This block wedges four rubber fingers into their holder, and its underside is the roof over the food. Datum: the holder's ceiling, on the axis; the block comes up against it from below.

The fingers' inner faces form a 45 mm square once the block has pressed each of them back by 0.6 mm. Just under the ceiling each has a bead, 36 mm long, that stands 1.5 mm inward and is 1.5 mm high. Squeeze it by 0.2 mm in height. The ceiling has an 8 mm hole on the axis, 3 mm deep, for centring.

M3 studs come down at (±8.5, ±8.5) and reach 5 mm below the ceiling. Round each stands a steel sleeve, 4 mm outside, which ends at the ceiling and should bear on metal.

Plunging into food pushes up with 20 N. The food side must be smooth, closed and food grade, and it is washed often. The block may hang up to 10 mm below the ceiling. Ten a year.

With no opening allowed on the food side, the studs must end inside the block. Each enters a brass insert, 4 mm outside and 5 mm long, set in a 6 mm deep hole. A floor of 2 mm below it gives the thickness, 8 mm. The sleeves then bear on brass, so the plastic does not creep under the screws. In holes 4 mm wide, like the inserts, these would turn and pull out. So the holes are 3.7 mm wide, and the inserts are set hot, flush with the top.

Food-grade acetal suits this: it is smooth, takes up little water and mills cleanly. The lower part is 45 mm square and fills the space between the fingers. Above a shoulder it narrows to 41.4 mm, which leaves 0.3 mm beside each bead. The shoulder lies 1.3 mm under the ceiling and squeezes the 1.5 mm beads by 0.2.

A 7.7 mm pilot, 2 mm high, centres the block in the ceiling's hole. Chamfers of 0.4 mm ease it up between the rubber faces. These stand 0.2 mm further in than the chamfers reach, so the fingers are pushed outward as it enters. Everything except the plain underside is milled from above.

The part in FreeCAD (millimetres):

```python
"""Root clamp. Wedges the four fingers into their holder. Its underside, at z = 0, is the plain, unbroken roof over the food; the holder's ceiling lies at z = 8."""

import FreeCAD as App
import Part
from FreeCAD import Vector

LEAD_IN = 0.4
FINGER_SPAN = 45
BEAD_W = 1.5
BEAD_H = 1.5
BASE_HOLE = 8
BEAD_SQUEEZE = 0.2
CLAMP_T, CLAMP_R, CLAMP_PILOT_H, PRINT_PLAY = 8, 0.5, 2, 0.3
INSERT_D = 4
INSERT_GRIP = 0.3  # the holes are narrower by this, and the inserts are set hot
INSERT_HOLE_L = 6
POST_PITCH = 17
BRACKET_R = 1.5


def four(x, y):
    return [(x, -y), (x, y), (-x, y), (-x, -y)]


POSTS = four(POST_PITCH / 2, POST_PITCH / 2)


def centred(x, y, r, z, height):
    """A block centred on the z axis, standing at height z, with its upright edges rounded."""
    block = Part.makeBox(x, y, height, Vector(-x / 2, -y / 2, z))
    upright = [e for e in block.Edges if abs(e.CenterOfMass.z - (z + height / 2)) < 1e-4]
    return block.makeFillet(r, upright)


def rim(part, z):
    """The outer edges of the flat face at height z."""
    return [e for e in part.Edges if abs(e.CenterOfMass.z - z) < 1e-4]


shoulder = CLAMP_T - BEAD_H + BEAD_SQUEEZE
clamp = centred(FINGER_SPAN, FINGER_SPAN, CLAMP_R, 0, shoulder)
clamp = clamp.makeChamfer(LEAD_IN, rim(clamp, 0) + rim(clamp, shoulder))

top_span = FINGER_SPAN - 2 * (BEAD_W + PRINT_PLAY)
top = centred(top_span, top_span, BRACKET_R, shoulder, CLAMP_T - shoulder)

pilot = Part.makeCylinder((BASE_HOLE - PRINT_PLAY) / 2, CLAMP_PILOT_H, Vector(0, 0, CLAMP_T))
pilot = pilot.makeChamfer(LEAD_IN, rim(pilot, CLAMP_T + CLAMP_PILOT_H))

clamp = clamp.fuse(top).fuse(pilot).removeSplitter()
for x, y in POSTS:
    clamp = clamp.cut(Part.makeCylinder((INSERT_D - INSERT_GRIP) / 2, INSERT_HOLE_L, Vector(x, y, CLAMP_T - INSERT_HOLE_L)))

result = clamp
Part.show(result)
```
